Each contact of a wafer prober is a small leaf spring at signal voltage, carried by an earthed metal strip. A block is needed to join the two and keep them apart electrically, at up to 50 V.

All distances are forward, toward the tip, from the line of the strip's two rivet holes.

- Strip: lies on top, 14 mm wide, and ends at 4 mm. Its holes take 2 mm rivets, 7 mm apart.
- Spring: a folded leaf 2.6 mm wide, with one arm above the block and one below, 3 mm apart inside. Its ends are at 7.2 mm, and it must be free to bend from 14 mm onward.
- Two 1 mm terminal pins pass through both arms, at 9 and 12 mm. They and the signal lead are soldered with the block in place.
- A screw head comes within 5.4 mm behind the line.
- The tip, at 39 mm, carries up to 100 mN.
- 320 a year.

Soldering rules out acetal. It melts at about 175 °C, below the heat of a soldered joint, while PEEK melts at about 340 °C and insulates as well. The block is milled from PEEK; a mould would not pay at 320 a year.

It is 3 mm thick because that is the space between the spring's arms. The front is a tongue 4 mm wide, which supports the 2.6 mm leaf with 0.7 mm to spare on each side. The tongue ends 14 mm ahead of the rivets, where the leaf must start to bend.

Behind the tongue the block widens to 13 mm to take both rivets. The inner corners have 3 mm radii, so an ordinary cutter can reach them and the tongue has no sharp notch at its root. The back stops 3.5 mm behind the rivets, 1.9 mm short of the moving screw head.

Between the leaf's ends and the earthed strip, 3.2 mm of bare PEEK remains.

The model, in OpenSCAD:

```openscad
// Probe block. The line of the rivet holes is at x = 40, and forward is toward -x.
// The strip lies on the top face, at z = -6.3.

$fn = 96;

BODY_T = 3.9;
FLEX_T = 0.8;
FLEX_FRONT = 36;
FLEX_DROP = 1.6;
FLEX_RIVETS = [[40, -3.5], [40, 3.5]];
TONGUE_X = [26, 43.5];
TONGUE_T = 3;
LEAF_PINS = [28, 31];
TONGUE_Z = -BODY_T - FLEX_DROP - FLEX_T - TONGUE_T;
eps = 0.01;

// Holes from z0 to z1 in the piece being built.
module holes(d, z0, z1, places = [[0, 0]]) {
    for (p = places)
        translate([p[0], p[1], z0 - eps])
            cylinder(d = d, h = z1 - z0 + 2 * eps);
}

side = [
    [TONGUE_X[0], -2],
    [FLEX_FRONT - 3, -2],
    [FLEX_FRONT + 1, -6.5],
    [TONGUE_X[1], -6.5]
];

module plan() {
    offset(r = -3) offset(delta = 3)
        polygon(concat(side, [for (i = [len(side) - 1 : -1 : 0]) [side[i][0], -side[i][1]]]));
}

difference() {
    translate([0, 0, TONGUE_Z])
        linear_extrude(height = TONGUE_T)
            plan();
    holes(1, TONGUE_Z, 0, [for (x = LEAF_PINS) [x, 0]]);
    holes(2.1, TONGUE_Z, 0, FLEX_RIVETS);
}
```
